Staff read a robot's liquid level from a row of lamps behind the front of its plastic cabinet. Design the window over them.

The cabinet wall is nominally 4 mm thick, but its thickness strays. It has an upright slot, 13 × 131 mm with round ends. Behind the slot, against the inside of the wall, comes a flat lamp bar 20 mm wide and 130 mm long. The window goes in from outside, the bar from inside. Take the slot's centre as datum for both.

The lamps should show when lit, and the bar should not show when dark. Nothing may fall inwards when someone presses on it. The front is wiped daily with watery disinfectant, so avoid sharp edges and deep gaps. We need 200 a year.

Smoked acrylic lets the lit lamps through and hides the dark bar. It is cut from sheet on the router, so no mould is needed.

The window has two steps. The neck, 12.6 × 130.6 mm, fills the slot with 0.2 mm of play all round. It is 4 mm deep, so its end comes level with the inside of a nominal wall, where the lamp bar is bonded to it. The bead of adhesive takes up what the wall strays.

The face is 16 × 134 mm and 2 mm thick. It overlaps the slot by 1.5 mm all round, so it can't be pushed in. The lamp bar, wider than the slot, stops it from coming out. The wall is caught between them, with no clips, which would be brittle in acrylic.

A 0.5 mm chamfer on the neck's end eases it into the slot, and the same on the face leaves no sharp edge for the cloth.

The part in CadQuery (millimetres):

```python
"""Level window. Goes into the cabinet's slot from outside; the level bar, whose lamps shine through it, is bonded to its neck, and the wall is caught between the two."""

import cadquery as cq

ROTO = 4  # wall of the rotational mouldings
WINDOW = (16, 134)
WINDOW_T = 2
WINDOW_RIM = 1.5
WINDOW_PLAY = 0.2
WINDOW_EDGE = 0.5
WINDOW_SLOT = [s - 2 * WINDOW_RIM for s in WINDOW]
WINDOW_NECK = [s - 2 * WINDOW_PLAY for s in WINDOW_SLOT]


result = (
    cq.Workplane("XY")
    .slot2D(WINDOW_NECK[1], WINDOW_NECK[0], 90)
    .extrude(ROTO)
    .faces(">Z")
    .workplane()
    .slot2D(WINDOW[1], WINDOW[0], 90)
    .extrude(WINDOW_T)
    .faces("<Z or >Z")
    .edges()
    .chamfer(WINDOW_EDGE)
)
```
